Two of these carry each moving table on its carriage, one on either side of a fixed cover. Datum: middle of the carriage's length, on the top of its wing, at the bearer's centreline.

The wing reaches 101 mm to front and rear, and has M4 threads at -90, 0 and 90 mm. The table's underside lies 17 mm higher. It takes countersunk M6 screws at -120, -30, 230 and 320 mm, which reach 10 mm below that face. The fixed cover's end stands 8.7 mm to one side of the centreline.

The table's rear edge is 411 mm behind the datum. Work of 5 kg may lie there, 25 N on each bearer; design for 50 N on one. Sag under the shared load: 1 mm at most. Glue mist. We build 800 a year.

The bearer is a short beam that sticks out far behind the carriage, so I use flat aluminium bar on edge, 12 x 17 mm. The 17 mm bridges wing and table exactly; the 12 mm leaves 2.7 mm to the fixed cover.

It runs from -150 to 350 mm, 30 mm past the outer table screws. With 25 N at the table's edge, 310 mm behind the wing, it sags about 0.7 mm.

The weakest section is at the rear wing screw, where a counterbore takes 8 of the 12 mm. There 50 N on one bearer gives about 70 MPa, well below the alloy's yield.

The M4 heads sit 9 mm deep, out of the table's way, with 8 mm of metal under them. The M6 threads go right through. 17 mm isn't a stock size, so 12 x 20 mm bar is sawn to length and one edge is milled down to 17 mm. All holes are made from one side; bare aluminium doesn't rust in glue mist.

CAD program (build123d, mm):

```python
"""Table bearer."""

from build123d import *

def pm(half, middle=0):
    """The two values that lie half to each side of middle."""
    return (middle - half, middle + half)


def grid(first, second):
    return [(a, b) for a in first for b in second]


def row(count, pitch, middle=0):
    return [middle + pitch * (k - (count - 1) / 2) for k in range(count)]


CLEAR = {3: 3.4, 4: 4.5, 5: 5.5, 6: 6.6, 8: 9}
COUNTERBORE = {3: 6, 4: 8, 5: 10, 6: 11}
Y_WING = (12, 20)
BEARER_W = 12
BEARER_SPAN = (-150, 350)
BEARER_SCREWS = row(3, 90)
TABLE_Z = 37
TABLE_SCREWS = (-120, -30, 230, 320)
CUT = Mode.SUBTRACT
TURNS = {"+x": (0, 90, 0), "-x": (0, -90, 0), "+y": (-90, 0, 0), "-y": (90, 0, 0), "+z": (0, 0, 0), "-z": (180, 0, 0)}


def spots(way, level, points):
    """Places on the face at level that looks that way; points are the two other coordinates."""
    k = "xyz".index(way[1])
    return [Location((*p[:k], level, *p[k:]), TURNS[way]) for p in points]


def block(x, y, z, mode=Mode.ADD):
    with Locations((sum(x) / 2, sum(y) / 2, sum(z) / 2)):
        Box(*(abs(b - a) for a, b in (x, y, z)), mode=mode)


def drill(way, level, points, d, depth):
    with Locations(*spots(way, level, points)):
        Cylinder(d / 2, depth, align=(Align.CENTER, Align.CENTER, Align.MAX), mode=CUT)


def counterbore(way, level, points, size, depth, sunk):
    drill(way, level, points, CLEAR[size], depth)
    drill(way, level, points, COUNTERBORE[size], sunk)


height = TABLE_Z - Y_WING[1]
with BuildPart() as bearer:
    block(pm(BEARER_W / 2), BEARER_SPAN, (0, height))
    counterbore("+z", height, grid([0], BEARER_SCREWS), 4, height, height - 8)
    drill("+z", height, grid([0], TABLE_SCREWS), 6, height)

result = bearer.part
```
